Each drive wheel of a cleaning robot has a four-stage spur train; this double gear is its second intermediate. Take z 0 at its lower end face.

It turns on a fixed 2 mm steel pin, between bosses at z -0.15 and z 7.75. A 12-tooth nylon pinion of module 0.5, 11.0 mm away, drives it between z -0.4 and 3.2. It drives a 34-tooth nylon wheel of module 0.7, 16.1 mm away, between z 3.6 and 7.4. The pinion's own larger wheel turns just below z -0.4.

All teeth are 20 degree involutes; pinions are shifted out by 0.3 module and wheels in by as much. The torque is at most 85 mN m, at up to 660 rpm, in PTFE grease. We use two per robot, 600,000 a year.

The centre distances settle the teeth: 2 × 11.0 / 0.5 - 12 = 32 for the wheel, and 2 × 16.1 / 0.7 - 34 = 12 for the pinion. Both neighbours are nylon, so I choose acetal, which runs better against nylon than nylon does against itself.

The pinion is the weak side. At 85 mN m it pushes with 0.085 / 0.0042 = 20 N on 3.8 mm of shared face. With a form factor of 0.25 that is 20 / (3.8 × 0.7 × 0.25) = 30 MPa, about half of what acetal stands.

The wheel fills z 0 to 3, so it lies 0.4 mm clear of the wheel below, and 0.25 mm when its end play is used up. The pinion runs on to 7.6, past the full face of its mate, and leaves 0.3 mm of end play between the bosses. The bore is 2.15 mm, free on the pin and chamfered at its lower end.

It is injection-moulded in one shot, with both rings of teeth in the same mould half, so they stay concentric.

The part in FreeCAD (millimetres):

```python
"""Second gear."""

import math
import FreeCAD as App
import Part
from FreeCAD import Vector

FINE_WHEEL = (32, 0.5)
MID_PINION = (12, 0.7)
SHIFT = 0.3
BACKLASH = 0.16
FACE = 3


def polar(r, angle):
    return Vector(r * math.cos(math.radians(angle)), r * math.sin(math.radians(angle)), 0)


def teeth(gear):
    """Involute teeth of 20 degrees, one on +x. Pinions are shifted out and their wheels in."""
    count, module = gear
    shift, press = SHIFT if count < 17 else -SHIFT, math.radians(20)
    pitch = count * module / 2
    base, tip, root = pitch * math.cos(press), pitch + module * (1 + shift), pitch - module * (1.25 - shift)
    involute = lambda a: math.tan(a) - a
    half = lambda r: math.degrees((math.pi / 2 + 2 * shift * math.tan(press) - BACKLASH / 2) / count + involute(press) - involute(math.acos(min(base / r, 1))))
    low = max(base, root + 0.2 * module)
    flank = [low, low + 0.45 * (tip - low), tip]
    tooth = [
        Part.makeLine(polar(root, -half(low)), polar(low, -half(low))),
        Part.Arc(*[polar(r, -half(r)) for r in flank]).toShape(),
        Part.makeLine(polar(tip, -half(tip)), polar(tip, half(tip))),
        Part.Arc(*[polar(r, half(r)) for r in flank[::-1]]).toShape(),
        Part.makeLine(polar(low, half(low)), polar(root, half(low))),
        Part.makeLine(polar(root, half(low)), polar(root, 360 / count - half(low))),
    ]
    return Part.Face(Part.Wire([edge.rotated(Vector(0, 0, 0), Vector(0, 0, 1), 360 * k / count) for k in range(count) for edge in tooth]))


def prism(outline, z0, z1):
    """The outline drawn from level z0 to z1."""
    return outline.translated(Vector(0, 0, z0)).extrude(Vector(0, 0, z1 - z0))


def bore(d, z0, z1, lead):
    """A hole from z0 up to z1, with a lead-in chamfer at z0."""
    r = d / 2
    mouth = Part.makeCone(r + lead, r, lead, Vector(0, 0, z0))
    return mouth.fuse(Part.makeCylinder(r, z1 - z0 - lead, Vector(0, 0, z0 + lead)))


def double_gear(wheel, wheel_z, pinion, pinion_z, pin):
    gear = prism(teeth(wheel), *wheel_z).fuse(prism(teeth(pinion), *pinion_z)).removeSplitter()
    return gear.cut(bore(pin + 0.15, 0, max(*wheel_z, *pinion_z), lead=0.3))


result = double_gear(FINE_WHEEL, (0, FACE), MID_PINION, (FACE, 7.6), 2)
Part.show(result)
```
